The tool axis of a robot turns two right-angle corners inside the wrist. Each corner has two equal bevel gears, so four in each robot and 12,000 a year.

Take the crossing point of the two axes as zero. The shafts are 15 in diameter. On each, a 1 mm setting shim lies between your gear and a stop at 32. The key is 5 × 5 × 14, centred at 23.7, and stands out 2. Two of the gears enter the wrist on their shafts through a bore of 45. Another runs inside a larger bevel gear, which shares its axis but turns at its own speed. That gear has a bore of 30 and a front face at 25.2, out to a radius of 19.3; from there its teeth reach forward to 20.7 at a radius of 23.8.

Each pair passes 13 N m, 33 at peak, at up to 3,600 rpm and in both directions. Grease is sealed in. Teeth can't be ground or lapped here.

The gear has to pass a 45 bore and still carry 33 N m. Seventeen teeth of module 2.5 have a pitch diameter of 42.5. Full tips would measure 46 and wouldn't go in, so they are turned down to 44.5.

The teeth are 10 long. At their middle the peak force is 33 / 0.0177 = 1.9 kN. Behind them a 26 hub runs to 31, where the shim sets the depth of mesh. It has 3.3 of wall outside the keyway, and 2 of air all round in the larger gear's bore. The teeth are backed only as far as 24.0, which leaves 1.2 to that gear's front face and 1.4 to its teeth.

In sharp corners at the foot of the teeth, the reversing load would start cracks. The corners therefore have a radius of 0.4. It still clears the other gear's tips, which leave 0.42 at the teeth's inner ends, where there is least room.

The gear is turned from 16MnCr5, its gaps are milled, and it is case-hardened. The bore is then ground to 14.98, a light press on the shaft. Flanks left as quenched have some play, which has to be accepted here.

CAD program (FreeCAD, mm):

```python
"""Small mitre gear."""

import math
import FreeCAD as App
import Part
from FreeCAD import Vector

LEAD = 0.5  # lead-in chamfers
TIGHT = 0.02  # on the diameter of pressed shafts
SMALL_KEY = (5, 5, 14)  # DIN 6885-1: width, height, length
KEY_DEPTH = 3  # in the shaft
BACKLASH = 0.02
SHIM = 1  # DIN 988, chosen on assembly to set each mitre gear's depth
FOOT_R = 0.4  # in the corners at the foot of the teeth, against cracks; the other gear's tips leave 0.42

module, teeth, face = 2.5, 17, 10
bore, hub_d, key = 15 - TIGHT, 26, SMALL_KEY
back = 32 - SHIM  # from the apex to the hub's end
tip_d = 44.5  # the tips are turned to pass the bores before them
pitch_r = module * teeth / 2


def half_tooth(module, teeth, r, backlash=BACKLASH):
    """Half the angle that a 20 degree involute tooth spans at a radius."""
    pitch_r, pressure = module * teeth / 2, math.radians(20)
    roll = math.acos(min(pitch_r * math.cos(pressure) / r, 1))
    return (math.pi / 2 - backlash) / teeth + math.tan(pressure) - pressure - math.tan(roll) + roll


def mitre_point(height, share=1.0):
    """(radius, z) so far above the pitch cone at the teeth's heel, drawn toward the apex by share."""
    return (pitch_r + height * math.sqrt(0.5)) * share, (pitch_r - height * math.sqrt(0.5)) * share


def mitre_blank():
    toe = 1 - face * math.sqrt(2) / (module * teeth)
    tip, toe_tip = mitre_point(module), mitre_point(module, toe)
    heel_z = mitre_point(-1.25 * module)[1] + 0.5
    front = mitre_point(-1.25 * module, toe)[1]
    bore_r, hub_r, tip_r = bore / 2, hub_d / 2, tip_d / 2
    profile = [
        toe_tip,
        (tip_r, tip_r * tip[1] / tip[0]),
        (tip_r, sum(tip) - tip_r),
        (sum(tip) - heel_z, heel_z),
        (hub_r, heel_z),
        (hub_r, back - LEAD),
        (hub_r - LEAD, back),
        (bore_r + LEAD, back),
        (bore_r, back - LEAD),
        (bore_r, front),
        (sum(toe_tip) - front, front),
    ]
    points = [Vector(r, 0, z) for r, z in profile]
    blank = Part.Face(Part.makePolygon(points + points[:1])).revolve(Vector(0, 0, 0), Vector(0, 0, 1), 360)
    # the seam lies in a gap, so that it splits no tooth
    return blank.rotated(Vector(0, 0, 0), Vector(0, 0, 1), 180 / teeth)


def mitre_section(share):
    """The gap between two teeth, which at their heel is that of the back cone's spur gear, drawn toward the apex by share."""
    spur_teeth = teeth * math.sqrt(2)
    spur_r = module * spur_teeth / 2
    flank = []
    for h in (-1.25, -0.6, -0.2, 0.25, 0.7, 1.3):
        r = spur_r + module * h
        angle = math.pi / spur_teeth - half_tooth(module, spur_teeth, r, 2 * BACKLASH)
        flank.append(Vector((r * math.cos(angle) - spur_r) * share, r * math.sin(angle) * share, 0))

    # the rounded corner between the floor and the flank
    floor, up = Vector(0, -1, 0), (flank[1] - flank[0]).normalize()
    half = floor.getAngle(up) / 2
    leg = FOOT_R / math.tan(half)
    foot = [
        flank[0] + floor * leg,
        flank[0] + (floor + up).normalize() * (FOOT_R / math.sin(half) - FOOT_R),
        flank[0] + up * leg,
    ]

    side = [foot[2]] + flank[1:]
    other_side = [Vector(p.x, -p.y, 0) for p in reversed(side)]
    other_foot = [Vector(p.x, -p.y, 0) for p in reversed(foot)]
    edges = Part.makePolygon(other_side).Edges
    edges.append(Part.Arc(*other_foot).toShape())
    edges.append(Part.LineSegment(other_foot[2], foot[0]).toShape())
    edges.append(Part.Arc(*foot).toShape())
    edges += Part.makePolygon(side + other_side[:1]).Edges
    section = Part.Wire(edges)
    section.Placement = App.Placement(Vector(pitch_r * share, 0, pitch_r * share), App.Rotation(Vector(0, 1, 0), 45))
    return section


gap = Part.makeLoft([mitre_section(share) for share in (0.55, 1.1)], True, True)
gaps = [gap.rotated(Vector(0, 0, 0), Vector(0, 0, 1), (k + 0.5) * 360 / teeth) for k in range(teeth)]
piece = mitre_blank().cut(gaps)

keyway_top = bore / 2 + key[1] - KEY_DEPTH + 0.2
hub_keyway = Part.makeBox(keyway_top, key[0], back - 10, Vector(0, -key[0] / 2, 10))

result = piece.cut(hub_keyway)
Part.show(result)
```
